A vacuum oven's inner door glass floats on springs. Design the piece that holds its top edge and, turned round, its bottom edge: 800 a year.

The glass is 350 wide, 338 high, 15 thick, and weighs 4.4 kg. Measure from the middle of its edge and from its chamber-side face, in mm:

- Rubber edging covers the middle 290 of the edge. It needs a seat 1.5 beyond the edge, and one 16.5 from the chamber-side face that laps 8 over the glass.
- A flat strip clamps the edging from the chamber's side. It lies 3 outside the chamber-side face and has M4 screws at 0 and ±100, 15 beyond the edge, driven from the chamber.
- Two rods, 6 thick, pass at ±130, 15 beyond the edge, and may be 0.5 out of place. Round each, a spring of 14.5 outside diameter pushes toward the chamber with 36 N. The rod's 10 mm shoulder limits travel into the door.

The door's shell begins 30.5 beyond the bottom edge. Temperature: 200 °C.

One folded strip can seat the edging, take the springs and meet the clamping strip. I use 1.5 mm stainless 304, laser cut, folded twice and polished. It needs no coating that 200 °C could spoil.

A leg laps 8 mm over the door side of the glass, a web passes its edge, and a flange turns outward on the chamber's side. The springs push on that flange, so the leg draws the glass toward the chamber. The flange ends 26 mm beyond the edge: the springs sit on it fully, and 4.5 mm remain to the shell.

If only 30 mm of the flange's length shares each spring's force, it bends at the web with 36 × 12 × 6 / (30 × 1.5²) = 38 MPa.

The rods pass through 7 mm holes, which take up their scatter and still stop on the 10 mm shoulder. Three 5.4 mm holes take press-in M4 nuts, as the sheet alone would give about two threads. Length is 290 mm, like the edging, and the holes are symmetrical, so one part serves both edges.

CAD program (OpenSCAD, mm):

```openscad
// Glass holder.

$fn = 96;

SHEET = 1.5;
GLASS_H = 338;
GLASS_T = 15;
GLASS_LAP = 8;
EDGING_T = 1.5;
HOLDER_L = 290;
HOLDER_TOP = 195;
HOLDER_PITCH = 100;
EDGING_GAP = 3;
ROD_Y = 130;
ROD_Z = 184;
ROD_GUIDE = 6;
ROD_HOLE = ROD_GUIDE + 1;  // takes up the scatter of welded studs, bends and glass
CLINCH_HOLE = 5.4;  // for an M4 clinch nut

BEND_R = SHEET;  // inside radius of the bends
HOLE_Y = ROD_Z - GLASS_H / 2;
eps = 0.1;

// Points of an arc about c, from angle a to angle b.
function arc(c, r, a, b, n = $fn / 4) =
    [for (i = [0:n]) c + r * [cos(a + (b - a) * i / n), sin(a + (b - a) * i / n)]];

// The section of the sheet with its two square bends.
module folded() {
    lip = GLASS_T + EDGING_T;
    end = HOLDER_TOP - GLASS_H / 2;
    upper = [EDGING_T - BEND_R, lip - BEND_R];
    lower = [EDGING_T + SHEET + BEND_R, -EDGING_GAP + SHEET + BEND_R];

    polygon(concat(
        [[-GLASS_LAP, lip]],
        arc(upper, BEND_R, 90, 0),
        arc(lower, BEND_R + SHEET, 180, 270),
        [[end, -EDGING_GAP], [end, -EDGING_GAP + SHEET]],
        arc(lower, BEND_R, 270, 180),
        arc(upper, BEND_R + SHEET, 0, 90),
        [[-GLASS_LAP, lip + SHEET]]
    ));
}

module hole(x, d) {
    translate([x, HOLE_Y, -EDGING_GAP - eps])
        cylinder(d = d, h = SHEET + 2 * eps);
}

difference() {
    rotate([90, 0, 90])
        linear_extrude(height = HOLDER_L, center = true)
            folded();

    for (i = [-1, 0, 1])
        hole(i * HOLDER_PITCH, CLINCH_HOLE);

    for (i = [-1, 1])
        hole(i * ROD_Y, ROD_HOLE);
}
```
